- The piston rod that leaves the top of a press cylinder. It carries a screwed stop that sets the stroke from 25 to 75 mm.
- Datum: its lower end face, which clamps a cushion sleeve and the piston.
- Lower rod: a 13.98 seat enters 6 past the datum, then an M12 x 1.25 thread up to 23. Both rods must run in line. The joint is tightened to 25 N·m, and this rod can be held only from its top.
- Top cap: bush of 20 bore and a rubber lip seal, whose wiper touches the rod 0.3 below the cap's outer face. With the ram fully down, the cap's outer face lies 103 above the datum.
- Stop: M14 x 1.5 thread, 13 long. It begins 103.5 above the datum at the shortest stroke and moves up 50. A lock nut 7 high sits on it.
- The stop lands with up to 1,962 N, at 30 strokes a minute.
- 3,000 a year.

Seal and bush run on this rod, so it is C45, turned, ground and hard chromed along its plain length. The lower end is bored after grinding, which keeps the joint true to the outside.

- **Plain length 105.5, diameter 19.96.** With the ram down it still ends 2.5 above the cap, so the seal never meets the thread. A taper 2 long takes the rod through the seal at assembly. It starts 103.5 above the datum, and with the ram fully down the wiper's edge stands at 102.7, so the wiper keeps 0.8 of full diameter beyond it. With a plain length of 103.5 the taper would start at 101.5, and the wiper would lose the rod at the end of a 75 stroke, where it would be 0.8 thinner.
- **Threaded end, 68 long.** That is 50 of adjustment, 11 for the stop and 7 for the lock nut. The stop's designer is asked to bore the stop 2 deeper at the same overall length, so that its thread begins 105.5 above the datum at the shortest stroke and is 11 long. With 13 it would meet this rod's shoulder at a stroke of 27, and 25 could not be set. At the shortest stroke 3 of the 11 lies over the neck, which leaves five turns to bear the stop.
- **Neck of 11.8 under the thread.** The stop pulls on this section: 1,962 N / 109 mm² = 18 MPa.
- **Register 14 H7, 7 deep.** It takes the lower rod's seat and centres the two rods, which a thread alone would not do.
- **Hexagon socket 6.1 in the top.** A 6 mm key tightens the joint without gripping the chromed surface.

The model, in build123d:

```python
"""Upper rod."""

import math
from build123d import *

PLAY = 0.04  # comes off the shaft of a sliding fit
EDGE_BREAK = 0.3
END_CHAMFER = 1
ARM_TOP = 239
STROKE = 75
ROD_D = 20
RAM_UP = 45  # the stroke that the stop is set to
BARREL_L = 98
CAP_H = 24
SPIGOT_H = 5.5
CUSHION_L = 14
PISTON_H = BARREL_L - 2 * SPIGOT_H - STROKE
PISTON_HOLE = 14
ROD_JOINT = (12, 1.25)
ROD_JOINT_DEPTH = 25
ROD_REGISTER_L = 7
ROD_KEY, ROD_KEY_L, ROD_KEY_PILOT, ROD_KEY_PILOT_L = 6.1, 6, 6.3, 8  # socket for an ISO 2936 key 6, which tightens the joint
ROD_LEAD, ROD_LEAD_L = 0.7, 2  # takes the rod through its seal
STOP_THREAD, STOP_RELIEF, STOP_SHOULDER, ROD_TOP = (14, 1.5), 3, 430, 498  # with the ram down, the shoulder's taper stays above the cap
BARREL_Z = ARM_TOP + CAP_H
PISTON_Z = BARREL_Z + SPIGOT_H + STROKE - RAM_UP
UPPER_ROD_Z = PISTON_Z + PISTON_H + CUSHION_L
UPPER_ROD_PLAIN = STOP_SHOULDER - UPPER_ROD_Z
UPPER_ROD_L = ROD_TOP - UPPER_ROD_Z
FOOT = (Align.CENTER, Align.CENTER, Align.MIN)
UP = (0, 0, 1)
DOWN = (0, 0, -1)


def toward(origin, way, x_way=None):
    """A place whose z points along way."""
    return Plane(origin, x_dir=x_way, z_dir=way).location


def outline(plane, *points):
    with BuildSketch(plane) as sketch:
        with BuildLine():
            Polyline(*points, close=True)
        make_face()
    return sketch.sketch


def turned(*points, mode=Mode.ADD):
    """Revolves a half section of (radius, z) about z."""
    revolve(outline(Plane.XZ, *points), Axis.Z, mode=mode)


def boss(d, origin, way, length, mode=Mode.ADD):
    with Locations(toward(origin, way)):
        Cylinder(d / 2, length, align=FOOT, mode=mode)


def drill(d, origin, way, depth):
    boss(d, origin, way, depth, Mode.SUBTRACT)


def tap_drill(thread):
    """Stock drills go in tenths up to 13, and in halves above."""
    core = thread[0] - thread[1]
    return round(core, 1) if core < 13 else math.floor(2 * core) / 2


def relief_d(thread):
    """The neck in which an outside thread runs out."""
    return round(thread[0] - 1.5 * thread[1], 1)


def tap(thread, origin, way, depth, run_out=None):
    """A thread at its major diameter, and the tap drill's hole beyond it."""
    d, pitch = thread
    drill(tap_drill(thread), origin, way, depth + (3 * pitch if run_out is None else run_out))
    drill(d, origin, way, depth)


def groove(inner_d, outer_d, z, width):
    """A ring groove about z, with its middle at z."""
    low, high = z - width / 2, z + width / 2
    turned((inner_d / 2, low), (outer_d / 2, low), (outer_d / 2, high), (inner_d / 2, high), mode=Mode.SUBTRACT)


def rim_at(part, z):
    """The widest round edge at a height."""
    return part.edges().filter_by(GeomType.CIRCLE).filter_by_position(Axis.Z, z - 0.01, z + 0.01).sort_by(SortBy.RADIUS)[-1]


def hexagon(flats, z, height, chamfered=True):
    with BuildPart() as part:
        with BuildSketch(Plane.XY.offset(z)):
            RegularPolygon(flats / 2, 6, major_radius=False)
        extrude(amount=height)
        if chamfered:
            face, corner, drop = 0.48 * flats, 0.58 * flats, min(0.06 * flats, height / 3)
            turned((0, z), (face, z), (corner, z + drop), (corner, z + height - drop), (face, z + height), (0, z + height), mode=Mode.INTERSECT)
    return part.part


rod = (ROD_D - PLAY) / 2
with BuildPart() as part:
    turned((0, 0), (rod, 0), (rod, UPPER_ROD_PLAIN - ROD_LEAD_L), (rod - ROD_LEAD, UPPER_ROD_PLAIN), (0, UPPER_ROD_PLAIN))
    boss(STOP_THREAD[0], (0, 0, 0), UP, UPPER_ROD_L)
    chamfer(rim_at(part, 0), EDGE_BREAK)
    chamfer(rim_at(part, UPPER_ROD_L), END_CHAMFER)
    groove(relief_d(STOP_THREAD), ROD_D, UPPER_ROD_PLAIN + STOP_RELIEF / 2, STOP_RELIEF)
    tap(ROD_JOINT, (0, 0, 0), UP, ROD_JOINT_DEPTH)
    drill(PISTON_HOLE, (0, 0, 0), UP, ROD_REGISTER_L)  # H7
    drill(ROD_KEY_PILOT, (0, 0, UPPER_ROD_L), DOWN, ROD_KEY_PILOT_L)
    add(hexagon(ROD_KEY, UPPER_ROD_L - ROD_KEY_L, ROD_KEY_L, chamfered=False), mode=Mode.SUBTRACT)

result = part.part
```
